This conductor takes 16 A from the installer's wire to the trip coil of a breaker; a short circuit can reach 6 kA for a few milliseconds. 500,000 a year, one each.

Datum: the face that the wire is clamped against is x = 0, with x toward the operator; the screw's axis is y = 0. An M4 screw pushes from the front with about 1,500 N, while a steel cage, 5 mm wide inside, pulls the wire forward onto the rear face. Wires are 1 to 10 mm2 and must not slip out. The case ends at y = 7.

The coil's end is a 1.6 mm round copper wire that runs vertically. Its rear side is at x = 5.8, its top at y = -13.9, and it is straight down to y = -20.9. It stands 1.25 mm to one side of the screw's axis.

A strip of copper blanked and bent in a progressive die suits the volume, as long as it keeps one thickness. I choose 1.2 x 4.6 mm. It passes the 5 mm cage and carries 16 / 5.5 = 2.9 A/mm2, so it adds little heat.

The upper part stands flat between screw and wire, up to y = 5.5. Three short grooves in its rear face, 2.4 mm long, 0.15 mm deep and 2.5 mm apart, bite into the wire.

Below the terminal the strip steps 4.6 mm forward at 45°, with 1 mm inside its bends. Its tail then runs straight down to y = -18, with its front face at x = 5.8. The coil wire lies flat along it for about 4 mm, which is enough for a resistance weld. Silver plating keeps the clamped face from oxidising.

CAD program (OpenSCAD, mm):

```openscad
// Upper plate. The axes point as in the brief, but from another origin:
// the clamped face is at x = 33 and the screw's axis at y = 79.

$fn = 96;

HEIGHT = 86;
SCREW_Y = 7;
SERRATION = [0.15, 0.6, 2.4];
SERRATIONS = [-2.5, 0, 2.5];
BAR_T = 1.2;
BAR_W = 4.6;
BAR_R = 1;
PLATE_X = 33.6;
TAIL_X = 38.2;
UPPER_PLATE = [[PLATE_X, HEIGHT - 1.5], [PLATE_X, 71], [TAIL_X, 66.4], [TAIL_X, 61]];

function unit(v) = v / norm(v);
function reversed(points) = [for (i = [len(points) - 1:-1:0]) points[i]];

// One edge of a band: side is 1 for the left of the path, -1 for the right.
function edge(path, thickness, radius, side) =
    let (last = len(path) - 1)
    [for (i = [0:last])
        let (
            before = unit(path[max(i, 1)] - path[max(i, 1) - 1]),
            after = unit(path[min(i, last - 1) + 1] - path[min(i, last - 1)]),
            along = before + after,
            mitre = [-along.y, along.x] / (1 + before * after),
            turn = sign(before.x * after.y - before.y * after.x)
        )
        each turn == 0
            ? [path[i] + mitre * side * thickness / 2]
            : let (
                centre = path[i] + mitre * turn * (radius + thickness / 2),
                r = radius + (turn * side < 0 ? thickness : 0),
                start = atan2(before.y, before.x) - turn * 90,
                sweep = turn * acos(before * after),
                steps = ceil(abs(sweep) * $fn / 360)
            )
            [for (k = [0:steps])
                let (a = start + sweep * k / steps)
                centre + r * [cos(a), sin(a)]]
    ];

// The strip seen on edge, with this radius inside its bends.
module band(path, thickness, radius = 0.2) {
    polygon(concat(
        edge(path, thickness, radius, -1),
        reversed(edge(path, thickness, radius, 1))
    ));
}

module strip(path, thickness, width, radius = 0) {
    translate([0, 0, -width / 2])
        linear_extrude(width)
            band(path, thickness, radius);
}

module serrations(places) {
    depth = SERRATION[0];
    width = SERRATION[1];
    length = SERRATION[2];
    for (y = places)
        translate([0, y, 0])
            cube([2 * depth, width, length], center = true);
}

difference() {
    strip(UPPER_PLATE, BAR_T, BAR_W, BAR_R);
    translate([PLATE_X - BAR_T / 2, HEIGHT - SCREW_Y, 0])
        serrations(SERRATIONS);
}
```
